- One side of a robot's forked wrist. It steadies the hand and houses three gears of the tool's drive.
- Datum: the wrist's middle plane and the bend axis.
- **Wrist body:** face at 50 mm, with a 70 mm bore 141 mm behind the bend axis and four M6 threads at 43 x 75 round it. Inside, a bevel gear reaches 34 mm from the middle plane, from 23 mm behind the bore's axis.
- **Hand:** a bearing of 40 mm bore, from 27 to 39 mm, on the bend axis. The hand turns up to 48 mm. Its lip seal runs on a hardened sleeve of 40 mm bore, which is bonded on this part's spigot from 39.5 to 50 mm. A reducer on the far side already locates it.
- **Gears:** module 1.5, with 42, 52 and 42 teeth, 10 wide, from 69 to 79 mm; axes 141, 70.5 and 0 mm behind the bend axis. Each outer shaft has two 12 x 28 x 8 bearings, at 29 and 56 mm. The middle gear runs on an M8 shoulder screw.
- Tooth force about 300 N; grease inside.
- Weight here loads the elbow.
- 300 a year.

Low forces and a place at the arm's far end speak for aluminium. A356 is sand-cast with three hollows that take out half of the gear pocket; the rest is milled.

The outline is two circles, 106 and 128 mm across, joined by tangents. Inside, three round pockets 4 mm larger than the gears run together, 20 mm deep from an open face at 86 mm. Six M4 threads there take a cover. A 16 mm floor carries the middle gear's thread.

Two hollow spigots reach inward to 27 mm. They hold the shaft bearings deep inside, 27 mm apart, so the overhung gears run steadily. Seats and spigots are cut in one set-up.

The reducer already locates the hand, and a second tight fit would fight it. So the spigot on the bend axis is 39.98 mm, for a bearing that slides on and is bonded where it comes to lie. The one in the wrist body has 0.15 mm of play. Beyond its first 8 mm it narrows to 40 mm, clear of the bevel gear.

The model, in FreeCAD:

```python
"""Wrist cheek."""

import math
import FreeCAD as App
import Part
from FreeCAD import Vector

STOCK = 4  # on the cast faces that are machined
DRAFT = 1.5
LEAD_IN = 0.6
EDGE_BREAK = 0.4
SLIP = 0.02  # comes off the spigot that the hand's bearing slides on
GRIP = 0.02  # N7, round a bearing's outer ring or a pressed pin


def polar(radius, angle):
    return radius * math.cos(math.radians(angle)), radius * math.sin(math.radians(angle))


def corners(width, height):
    return [(a * width / 2, b * height / 2) for a, b in ((1, 1), (-1, 1), (-1, -1), (1, -1))]


WRIST_IDLER_X = -70.5
CROSS_X = 2 * WRIST_IDLER_X
ROOT_Y = 50
J6_FLOOR_Y, J6_COVER_Y = 66, 86
ROOT_BORE = 70
GEAR_POCKETS = [(0, 70), (WRIST_IDLER_X, 85), (CROSS_X, 70)]
COVER_BOLTS = [(113, 0), *corners(68, 82), (-113, 0)]
CHEEK_BOLTS = corners(43, 75)
CHEEK_BOLT_GRIP = 24
BEARING_BORE = 28 - GRIP
BEARING_END_Y = 64
CHEEK_ENDS = (106, 128)  # diameters at the wrist body and at the bend axis
CHEEK_NOSE_Y = 27
CHEEK_PLAY = 0.15


def rod(d, y0, y1, x=0, z=0):
    return Part.makeCylinder(d / 2, y1 - y0, Vector(x, y0, z), Vector(0, 1, 0))


def spun(points, x=0):
    """Points (diameter, y), revolved about the line along y through x."""
    profile = [Vector(x + d / 2, y, 0) for d, y in points]
    face = Part.Face(Part.makePolygon(profile + profile[:1]))
    return face.revolve(Vector(x, 0, 0), Vector(0, 1, 0), 360)


def cheek_outline(y, root_d, end_d):
    """Two circles, about the rear gear shaft and the bend axis, and the tangents between them."""
    slant = 90 + math.degrees(math.asin((end_d - root_d) / 2 / -CROSS_X))
    (ax, az), (bx, bz) = polar(end_d / 2, slant), polar(root_d / 2, slant)
    a0, a1 = Vector(ax, y, -az), Vector(ax, y, az)
    b0, b1 = Vector(CROSS_X + bx, y, -bz), Vector(CROSS_X + bx, y, bz)
    return Part.Wire([
        Part.Arc(a0, Vector(end_d / 2, y, 0), a1).toShape(),
        Part.LineSegment(a1, b1).toShape(),
        Part.Arc(b1, Vector(CROSS_X - root_d / 2, y, 0), b0).toShape(),
        Part.LineSegment(b0, a0).toShape(),
    ])


def wrist_cheek_skin():
    parting = ROOT_Y - STOCK
    top = J6_COVER_Y + STOCK
    outlines = []
    for y in (ROOT_Y, top):
        narrowing = 2 * (y - parting) * math.tan(math.radians(DRAFT))
        outlines.append(cheek_outline(y, *(d - narrowing for d in CHEEK_ENDS)))
    skin = Part.makeLoft(outlines, True, True)
    return skin.makeFillet(6, [e for e in skin.Edges if abs(e.CenterOfMass.y - top) < 0.01])


# The cover's face, and the broken edges round both faces
piece = wrist_cheek_skin()
piece = piece.cut(Part.makeBox(280, STOCK + 1, 148, Vector(WRIST_IDLER_X + 5 - 140, J6_COVER_Y, -74)))
rims = [e for e in piece.Edges if min(abs(e.CenterOfMass.y - y) for y in (ROOT_Y, J6_COVER_Y)) < 0.01]
piece = piece.makeChamfer(EDGE_BREAK, rims)

# Spigots
hand_d = 40 - SLIP
root_d = ROOT_BORE - CHEEK_PLAY
hand_spigot = spun([
    (0, CHEEK_NOSE_Y),
    (hand_d - 2 * LEAD_IN, CHEEK_NOSE_Y),
    (hand_d, CHEEK_NOSE_Y + LEAD_IN),
    (hand_d, ROOT_Y),
    (0, ROOT_Y),
])
root_spigot = spun([
    (0, CHEEK_NOSE_Y),
    (40 - 2 * LEAD_IN, CHEEK_NOSE_Y),
    (40, CHEEK_NOSE_Y + LEAD_IN),
    (40, ROOT_Y - 8),
    (root_d - 2 * LEAD_IN, ROOT_Y - 8),
    (root_d, ROOT_Y - 8 + LEAD_IN),
    (root_d, ROOT_Y),
    (0, ROOT_Y),
], CROSS_X)
piece = piece.fuse([hand_spigot, root_spigot]).removeSplitter()

# The pocket for three spur gears
for x, d in GEAR_POCKETS:
    piece = piece.cut(spun([
        (0, J6_FLOOR_Y),
        (d, J6_FLOOR_Y),
        (d, J6_COVER_Y - EDGE_BREAK),
        (d + 4 * EDGE_BREAK, J6_COVER_Y + EDGE_BREAK),
        (0, J6_COVER_Y + EDGE_BREAK),
    ], x))

# Bearing seats, each with a lead-in
for x in (0, CROSS_X):
    piece = piece.cut(spun([
        (0, CHEEK_NOSE_Y - 0.2),
        (BEARING_BORE + 2 * LEAD_IN + 0.4, CHEEK_NOSE_Y - 0.2),
        (BEARING_BORE, CHEEK_NOSE_Y + LEAD_IN),
        (BEARING_BORE, BEARING_END_Y),
        (24, BEARING_END_Y),
        (24, J6_FLOOR_Y),
        (0, J6_FLOOR_Y),
    ], x))

# Screw holes
holes = [rod(8, ROOT_Y - STOCK, J6_FLOOR_Y, WRIST_IDLER_X)]  # the thread of an ISO 7379 shoulder screw
for x, z in CHEEK_BOLTS:
    seat_y = ROOT_Y + CHEEK_BOLT_GRIP
    holes.append(spun([
        (0, ROOT_Y - STOCK),
        (6.6, ROOT_Y - STOCK),
        (6.6, seat_y),
        (11, seat_y),
        (11, J6_COVER_Y),
        (0, J6_COVER_Y),
    ], CROSS_X + x).translated(Vector(0, 0, z)))
for x, z in COVER_BOLTS:
    holes.append(spun([
        (0, J6_COVER_Y - 9.75),
        (3.3, J6_COVER_Y - 9.75),
        (3.3, J6_COVER_Y - 8),
        (4, J6_COVER_Y - 8),
        (4, J6_COVER_Y),
        (0, J6_COVER_Y),
    ], WRIST_IDLER_X + x).translated(Vector(0, 0, z)))
piece = piece.cut(holes)

result = piece.removeSplitter()
Part.show(result)
```
